Each hip of our six-legged rover turns about an upright axis between two supports. Your part joins those supports to the body's side wall. We need 120 a year.

Heights are from the leg's lift axis, distances from the swing axis. The wall is 27.5 mm inboard, with M2.5 screws at heights −8 and 23, straight above each other. The upper support is a servo horn, 20 mm across, its top face at 31.5, with four M2 threads on a 14 mm circle at 45° to the wall and a centre screw with a 5.6 mm head. The lower support is a 3 mm pivot pin, which screws up through an M4 clinch nut (5.4 mm hole, 2 mm high). The nut's top must be at −15.8.

The foot pushes up with 6.1 N, 64 mm outboard, which puts about 10 N sideways on each support, and up to 20 N on the lower one when a foot catches. The hip slides in from outside. A 14 mm grommet sits in the wall 19 mm to one side.

A C of 1.2 mm 5052-H32 with two tongues reaches both supports from one web and stays open outward, so the hip can slide in. It is laser-cut and bent; no tool is needed for 120 a year.

Bends scatter by more than a pivot allows. The pin's 5.4 mm hole is therefore drilled after bending, in line with the horn's holes.

The horn takes the foot's upward push. At the root of the upper tongue that is 6.1 N × 25 mm on a section 16 × 1.2 mm: about 40 MPa, well under the sheet's yield. The 16 mm width also keeps clear of the grommet. At its end the upper tongue widens to a 20 mm disc that backs the whole horn. A 6.5 mm hole there clears the centre screw's head. A slot of 9 × 21 mm lightens the web between the wall screws, whose holes are 2.7 mm.

The part in FreeCAD (millimetres):

```python
"""Hip mount. Origin on the swing axis. The horn hangs under the upper tongue, the pin's nut sits in the lower."""

import math

import FreeCAD as App
import Part
from FreeCAD import Vector

HIP_X = 50.5  # swing axes, from the centre line
STOUT = 1.2
CLEAR = {1.7: 1.9, 2: 2.2, 2.2: 2.4, 2.5: 2.9}  # clearance hole for each screw
CLINCH = {2.5: (4.2, 6.3, 1.5), 4: (5.4, 7.9, 2)}  # clinch nuts: hole, body, height
SERVO_DOWN = 26.7
HORN_D = 20
HORN_TOP = 16.6
HORN_CIRCLE = 14
SWING_SEAT = 14.9  # height of the swing servo's ears
SERVO_PLAY = 0.5  # between a servo's case and its carrier
BUSH_L = 3
BUSH_FLANGE_T = 0.75
LUG_T = BUSH_L - BUSH_FLANGE_T
LUG_FACE = SERVO_DOWN + SERVO_PLAY + LUG_T  # from the ears' underside
PIN_THREAD = 4
PIVOT_HOLE, _, PIVOT_NUT_H = CLINCH[PIN_THREAD]
END_FLOAT = 0.5  # from the bush's flange to the pin's nut: the play with which a hip or yoke slides into place
PIVOT = LUG_FACE + BUSH_FLANGE_T + END_FLOAT + PIVOT_NUT_H  # ears' underside to the sheet that carries the pin
MOUNT_W, MOUNT_SCREWS, MOUNT_HOLE = 16, (-8, 23), 2.7
HALF = 23

DOWN = Vector(0, 0, -1)


def block(x, low, high, radius):
    """Block from x to the swing axis, with its upper and lower back edges rounded."""
    box = Part.makeBox(-x, MOUNT_W, high - low, Vector(x, -MOUNT_W / 2, low))
    edges = [e for e in box.Edges if e.CenterOfMass.x < x + 0.01 and abs(e.CenterOfMass.y) < 0.01]
    return box.makeFillet(radius, edges)


def slot(x, z, length, width):
    """Upright slot through the back, from x on, centred at height z."""
    r, h = width / 2, (length - width) / 2
    a, b = Vector(x, r, z - h), Vector(x, r, z + h)
    c, d = Vector(x, -r, z + h), Vector(x, -r, z - h)
    outline = Part.Wire([
        Part.LineSegment(a, b).toShape(),
        Part.Arc(b, Vector(x, 0, z + h + r), c).toShape(),
        Part.LineSegment(c, d).toShape(),
        Part.Arc(d, Vector(x, 0, z - h - r), a).toShape(),
    ])
    return Part.Face(outline).extrude(Vector(STOUT, 0, 0))


upper, lower, back = SWING_SEAT + HORN_TOP, SWING_SEAT - PIVOT, HALF - HIP_X
top = Vector(0, 0, upper + STOUT)
bottom = Vector(0, 0, lower)

mount = block(back, lower - STOUT, upper + STOUT, 2 * STOUT).cut(block(back + STOUT, lower, upper, STOUT))
mount = mount.multiFuse([
    Part.makeCylinder(HORN_D / 2, STOUT, top, DOWN),
    Part.makeCylinder(MOUNT_W / 2, STOUT, bottom, DOWN),
]).removeSplitter()

holes = [Part.makeCylinder(6.5 / 2, STOUT, top, DOWN)]  # for the head of the horn's centre screw
for angle in (45, 135, 225, 315):
    a = math.radians(angle)
    offset = Vector(math.cos(a), math.sin(a), 0) * (HORN_CIRCLE / 2)
    holes.append(Part.makeCylinder(CLEAR[2] / 2, STOUT, top + offset, DOWN))
holes.append(Part.makeCylinder(PIVOT_HOLE / 2, STOUT, bottom, DOWN))
for z in MOUNT_SCREWS:
    holes.append(Part.makeCylinder(MOUNT_HOLE / 2, STOUT, Vector(back, 0, z), Vector(1, 0, 0)))
holes.append(slot(back, sum(MOUNT_SCREWS) / 2, 21, 9))

result = mount.cut(holes)
Part.show(result)
```
